Three of these slide radially in each air gripper of a lathe loader, pulled in by a central wedge. Radii are from the gripper's axis at mid stroke, heights from the guideway's floor.

The guideway is 36 wide and 40 high, and ends at the rim, radius 100. A 6 mm cover closes it, with a slot 19 wide from radius 74 outward.

The wedge has a T-shaped head, 25.6 wide and 5.84 thick on a 13.6 mm neck, sloping at 45 degrees. Its outer face runs along the line from radius 83 at the floor to 43 at the top. It fills heights 9.5 to 25.5 and moves 14 mm each way. It pulls with 3,600 N square to the slope.

A gripping finger bolts on above the cover: M8 screws at radii 100 and 122, cross groove 6 wide and 2.8 deep at 111.

Chips and coolant must stay out of the greased guideway. 720 a year.

Sliding wear and a loaded T-slot call for hard steel, but hardening afterwards would warp the guide faces. I mill pre-hardened 42CrMo4 to finished size, with 0.06 mm of play on each guide face.

The body runs from radius 36 to 132. At either end of its 14 mm it still covers the cover's slot and fills the opening at the rim, so the jaw itself keeps chips out of the chamber. It does not keep coolant out: the play leaves 0.06 mm gaps without a seal, and over a full opening 40 cm³ of each jaw leaves the chamber, so on its own it would draw air and coolant in. Purge air has to blow out through those gaps instead. Three jaws that open in half a second make room for 120 cm³, or about 15 litres a minute. So I ask the designer of the gripper's body for an M5 port into the wedge's space, where no jaw covers it, with its own 4 mm hose and a regulator at the gripper that is set to 0.5 bar and passes 30 litres a minute while coolant is about. With the jaws fully open, the T-slot's foot is only 3 mm from the rim, and dry gaps there would take about 50 litres a minute at 0.5 bar, so the pressure then falls below that; but while the jaws open, 15 litres a minute still blow out. One hose for the two grippers fits between the five lines in the wrist's pivot, whose seal needs a sixth hole for it. The gripper has no such port yet, so as drawn the need is missed, and these must not be made before it has one. The pressure pushes each jaw outward with 72 N at most, about 3% of the wedge's pull. An 18 mm wide tongue rises through the slot to 1 mm above the cover. It starts at radius 90, so it stops 2 mm short of the slot's end when closed.

The T-slot is cut on an angle plate at 45 degrees. When fully closed, only 11.5 mm of the wedge's height is still inside. Its two lips then bear on 189 mm², or 19 N/mm².

A tenon 2.5 mm high takes the finger's radial force in its groove. The two M8 threads, 18 mm deep, only clamp.

The part in OpenSCAD (millimetres):

```openscad
// Master jaw. x is the radius from the gripper's axis at mid stroke; the guideway's floor lies at z = 77.

$fn = 96;
eps = 0.01;

WEDGE_ANGLE = 45;
WEDGE_FLANK = 43;
// the wedge's heads bear flat in slanted T-slots, which lie under the cover at every stroke
T_SLOT = [26, 6];
T_NECK = 14;
JAW_PLAY = 0.06;
JAW_X = [36, 132];
JAW_W = 36;
JAW_Z = [77, 117];
JAW_TONGUE = [90, 18, 124];  // heel, width, top
JAW_SCREW_X = [100, 122];
JAW_TENON = [6, 2.5];  // width, height
PITCH = 1.25;  // M8

function both(half) = [-half, half];
function span(ends) = ends[1] - ends[0];
function middle(ends) = (ends[0] + ends[1]) / 2;
function taper(length, draft) = length * tan(draft);

module block(x, y, z) {
    translate([x[0], y[0], z[0]])
        cube([span(x), span(y), span(z)]);
}

// An outline in x and z, extruded to both sides of the jaw's middle plane.
module prism(points, width) {
    rotate([90, 0, 0])
        linear_extrude(width, center = true)
            polygon(points);
}

function tap_drill(m, pitch) = floor((m - pitch) * 10 + 0.51) / 10;

// A thread of that depth, with two pitches of drilled hole under it.
module tap_blind(m, depth, pitch) {
    r = tap_drill(m, pitch) / 2;
    bottom = -depth - 2 * pitch;
    rotate_extrude()
        polygon([
            [0, bottom - r / tan(59)],
            [r, bottom],
            [r, -depth],
            [m / 2, -depth],
            [m / 2, eps],
            [0, eps]
        ]);
}

// The place [x, z] of a T-slot's floor at a height, or of a face that lies so far inside it.
function flank(z, inward = 0) =
    [WEDGE_FLANK + taper(JAW_Z[1] - z, WEDGE_ANGLE) - inward / cos(WEDGE_ANGLE), z];

function slant(z, inner, outer) =
    [flank(z[0], inner), flank(z[0], outer), flank(z[1], outer), flank(z[1], inner)];

module jaw() {
    heel = JAW_TONGUE[0];
    tongue = JAW_TONGUE[1];
    top = JAW_TONGUE[2];
    tenon = JAW_TENON[0];
    high = JAW_TENON[1];

    difference() {
        union() {
            block(JAW_X, both(JAW_W / 2 - JAW_PLAY), [JAW_Z[0] + JAW_PLAY, JAW_Z[1] - JAW_PLAY]);
            block([heel, JAW_X[1]], both(tongue / 2), [JAW_Z[0] + 1, top]);
            translate([middle(JAW_SCREW_X), 0, 0])
                block(both(tenon / 2 - 0.03), both(tongue / 2), [top - eps, top + high]);
        }
        prism(slant(JAW_Z, T_SLOT[1], 0), T_SLOT[0]);
        prism(slant(JAW_Z, span(JAW_Z), 0), T_NECK);
        for (x = JAW_SCREW_X)
            translate([x, 0, top])
                tap_blind(8, 18, PITCH);
    }
}

jaw();
```
